At the end of a robot's pivot shaft, this piece joins the shaft to a fork's cheek and carries the eye of a gas-loaded strut outside it. Measure from the face where it bears on the cheek's shim. Inward, it passes a cheek bore of 85 mm, runs in an 85 mm lip seal from 58 to 70 mm deep, and presses the inner ring of a 70 mm taper roller bearing at 71. The 70 mm shaft ends 7 mm deep, with three M8 threads on a circle of 56; the cheek has eight M10 threads on 122. Outward, the strut's ball, 40 mm in bore and width, is centred at 66 mm, and pushes sideways with up to 52 kN. A 50 mm cap with one M10 screw in its middle holds the ball on. Dust is heavy, the pivot must come apart for service, and 200 are wanted a year.

The strut's 52 kN acts 20 mm outside the shoulder of a 40 mm journal. That bends it with 1.04 kN m, or 166 MPa at the root, over and over, so I turn the piece from 42CrMo4.

Behind the journal a cone widens to 84 mm at the flange, where the lever has grown to 50 mm. The journal is 0.5 mm shorter than the ball, so the end cap clamps the ball and not the journal.

The flange is 148 mm across and 16 thick, and sinks the heads of eight M10 screws. Inside it, a spigot of 85 mm runs in the seal, and its end presses the bearing ring. A 70 mm socket takes the shaft; both are cut in one chucking, so they run true to each other.

The three M8 screws into the shaft need room for their heads, so three notches are milled into the cone. They end 21 mm from the axis and miss the journal. Two M8 threads in the flange jack the cap out.

The model, in build123d:

```python
"""Stub cap."""

import math
from collections import namedtuple
from build123d import *

def polar(radius, angle, about=(0, 0)):
    return about[0] + radius * math.cos(math.radians(angle)), about[1] + radius * math.sin(math.radians(angle))


def heading(a, b):
    return math.degrees(math.atan2(b[1] - a[1], b[0] - a[0]))


def bolt_circle(diameter, count, start=0, about=(0, 0)):
    return [polar(diameter / 2, start + 360 * k / count, about) for k in range(count)]


LINK_Y = 202
PITCH = {4: 0.7, 5: 0.8, 6: 1, 8: 1.25, 10: 1.5, 12: 1.75, 16: 2, 20: 2.5}
TAP_DRILL = {4: 3.3, 5: 4.2, 6: 5, 8: 6.8, 10: 8.5, 12: 10.2, 16: 14, 20: 17.5}
CLEARANCE = {4: 4.5, 5: 5.5, 6: 6.6, 8: 9, 10: 11, 16: 17.5}
COUNTERBORE = {8: (14, 8), 10: (17.5, 10.5), 16: (26, 16)}
DRILL_POINT = 0.3  # height of a 118 degree point, in diameters
SLIP = 0.03
EDGE = 1  # lead-in chamfers
SEAL_LEAD = (1.5, 4)  # a cone, so deep and long, leads a journal in against a seal's lip
SHIM = 1  # sets a pair of taper roller bearings, or fills a gap: a pack of leaves, picked to suit and drawn as one sheet
FORK_FACE = 135
HUB_SEAT = 40
PIVOT_BEARING = (70, 110, 25)
PIVOT_SEAL = (85, 110, 12)
CAP_D = 148
CAP_T = 16
CAP_PCD = 122
CAP_JACKS = 157.5
SHAFT_HALF = 129
TIE_PCD = 56
STUB_D = (84, 62)  # a strut's stub, at its root and 8 behind its shoulder
ROCKER_SEAT = 5
EYE_BEARING = (40, 62, 22, 40)  # spherical plain bearing with a wide inner ring: bore, outside, widths
PIN_HEAD = 50
Holes = namedtuple("Holes", "face spots d depth tap thread sink reamed fine", defaults=(0, 0, None, False, 0))


def level(z, up=1):
    """The face at height z that looks up or down; its spots are given as seen from above."""
    return Plane((0, 0, z), (1, 0, 0), (0, 0, up))


def tapped(face, spots, size, thread, depth=None):
    return Holes(face, spots, TAP_DRILL[size], depth or thread + 3 * PITCH[size], size, thread)


def tapped_through(face, spots, size, wall):
    return tapped(face, spots, size, wall + 2 * PITCH[size], wall + 4 * PITCH[size])


def clear(face, spots, size, wall, sink=None):
    return Holes(face, spots, CLEARANCE[size], wall + 1, sink=sink)


def mouths(holes):
    """Where each hole of a set starts, with z pointing out of the metal."""
    hand = -1 if holes.face.z_dir.Z < -0.99 else 1
    return [holes.face.location * Pos(x, hand * y) for x, y in holes.spots]


def revolved(section):
    """A solid of revolution about z, from its half section (radius, z)."""
    return Solid.revolve(Face(Wire.make_polygon([(r, 0, z) for r, z in section])), 360, Axis.Z)


def drill_size(holes):
    return round(holes.d - (0.3 if holes.d <= 13 else 0.5), 1) if holes.reamed else holes.d


def drill(*sets):
    """Cuts sets of holes, each with its counterbore, thread and drill point, from the part in hand."""
    for h in sets:
        wall = [(h.d / 2, 1)]
        if h.tap:
            wall = [(h.tap / 2, 1), (h.tap / 2, -h.thread), (h.d / 2, -h.thread)]
        if h.sink:
            wall = [(h.sink[0] / 2, 1), (h.sink[0] / 2, -h.sink[1]), (h.d / 2, -h.sink[1])]
        floor = [(d / 2, -h.depth) for d in sorted({h.d, drill_size(h)}, reverse=True)]
        with Locations(*mouths(h)):
            add(revolved([(0, 1), *wall, *floor, (0, -h.depth - DRILL_POINT * drill_size(h))]), mode=Mode.SUBTRACT)


def stepped(z, *steps, inside=False, edge=EDGE):
    """One side of a turned section, rising from z through (diameter, end) steps, with its outer corners chamfered."""
    way, side = -1 if inside else 1, []
    for k, (d, end) in enumerate(steps):
        r = d / 2
        drops = [way * (r - steps[i][0] / 2) if 0 <= i < len(steps) else edge * 3 for i in (k - 1, k + 1)]
        low, high = (min(edge, drop / 2, (end - z) / 3) if drop > 0.4 else 0 for drop in drops)
        side += [(r - way * low, z), (r, z + low)] if low else [(r, z)]
        side += [(r, end - high), (r - way * high, end)] if high else [(r, end)]
        z = end
    return side


def led_in(side, d, z):
    """A side with a long cone in place of the chamfer at z on its diameter d."""
    deep, long = SEAL_LEAD
    moved = lambda r, at: (d / 2 - deep, z) if at == z else (r, z + math.copysign(long, at - z))
    return [moved(r, at) if abs(at - z) <= EDGE and abs(r - d / 2) < deep else (r, at) for r, at in side]


def turn(outside, inside=None):
    """Revolves the section between two sides into the part in hand."""
    inside = inside or [(0, outside[0][1]), (0, outside[-1][1])]
    add(revolved([*outside, *inside[::-1]]))


def tangents(rounds, inset=0):
    """The arcs (start, middle, end, centre, radius) of an outline that runs anticlockwise round rounds (x, y, radius)."""
    rounds, arcs = [(x, y, r - inset) for x, y, r in rounds], []
    normals = [heading(a, b) - math.degrees(math.acos((a[2] - b[2]) / math.dist(a[:2], b[:2]))) for a, b in zip(rounds, rounds[1:] + rounds[:1])]
    for (x, y, r), first, last in zip(rounds, normals[-1:] + normals, normals):
        sweep = (last - first) % 360 if r > 0 else -((first - last) % 360)
        arcs.append((*(polar(r, first + sweep * t, (x, y)) for t in (0, 0.5, 1)), (x, y), r))
    return arcs


def outline(rounds, inset=0):
    if len(rounds) == 1:
        return Face(Wire.make_circle(rounds[0][2] - inset, Plane((*rounds[0][:2], 0))))
    arcs = tangents(rounds, inset)
    return Face(Wire([e for a, b in zip(arcs, arcs[1:] + arcs[:1]) for e in (Edge.make_three_point_arc(*a[:3]), Edge.make_line(a[2], b[0]))]))


def prism(shape, z0, z1, on=Plane.XY):
    """A straight extrusion of an outline of rounds, or of a polygon."""
    face = outline(shape) if len(shape[0]) == 3 else Face(Wire.make_polygon(shape))
    return on.location * Pos(0, 0, z0) * Solid.extrude(face, (0, 0, z1 - z0))


TIE_SPOTS = bolt_circle(TIE_PCD, 3)
CAP_FACE = FORK_FACE + SHIM
CAP_FOOT, CAP_FLOOR = HUB_SEAT + PIVOT_BEARING[2] - CAP_FACE, SHAFT_HALF - CAP_FACE
STUB_SHOULDER = LINK_Y - EYE_BEARING[3] / 2 - CAP_FACE
STUB_END = STUB_SHOULDER + EYE_BEARING[3] - 0.5
JOURNAL_SHOULDER = LINK_Y - ROCKER_SEAT - PIVOT_BEARING[2] - CAP_FACE


def cap_sides(*steps, cone=()):
    outside = stepped(CAP_FOOT, (PIVOT_SEAL[0] - SLIP, 0), (CAP_D, CAP_T), *steps)
    for z in (CAP_FOOT, JOURNAL_SHOULDER):
        outside = led_in(outside, PIVOT_SEAL[0], z)
    if cone:
        outside = [p for p in outside if p[1] < CAP_T or p[0] > CAP_D / 2 - 5] + list(cone) + [p for p in outside if p[0] <= EYE_BEARING[0] / 2]
    return outside, [(PIVOT_BEARING[0] / 2 + EDGE, CAP_FOOT), (PIVOT_BEARING[0] / 2, CAP_FOOT + EDGE), (PIVOT_BEARING[0] / 2, CAP_FLOOR), (0, CAP_FLOOR), (0, outside[-1][1])]


STUB_CAP = cap_sides((STUB_D[0], STUB_SHOULDER), (EYE_BEARING[0] - SLIP, STUB_END), cone=[(STUB_D[0] / 2, CAP_T), (STUB_D[1] / 2, STUB_SHOULDER - 8), (PIN_HEAD / 2, STUB_SHOULDER)])
TIE_SEAT = CAP_T + 4
TIE_NOTCHES = [[(*at, COUNTERBORE[8][0] / 2) for at in ends] for ends in zip(TIE_SPOTS, bolt_circle(STUB_D[0] + 16, len(TIE_SPOTS)))]  # in the stub's cone, for the screws' heads


def cap_screws():
    return clear(level(CAP_T), bolt_circle(CAP_PCD, 8), 10, CAP_T, COUNTERBORE[10])


def cap_jacks():
    return tapped_through(level(CAP_T), bolt_circle(CAP_PCD, 2, CAP_JACKS), 8, CAP_T)


def stub_cap_holes():
    ties = clear(level(TIE_SEAT), TIE_SPOTS, 8, TIE_SEAT - CAP_FLOOR)
    return {"cheek": cap_screws(), "jacks": cap_jacks(), "shaft": ties, "end": tapped(level(STUB_END), [(0, 0)], 10, 22)}


with BuildPart() as cap:
    turn(*STUB_CAP)
    add([prism(notch, TIE_SEAT, STUB_END) for notch in TIE_NOTCHES], mode=Mode.SUBTRACT)
    drill(*stub_cap_holes().values())

result = cap.part
```
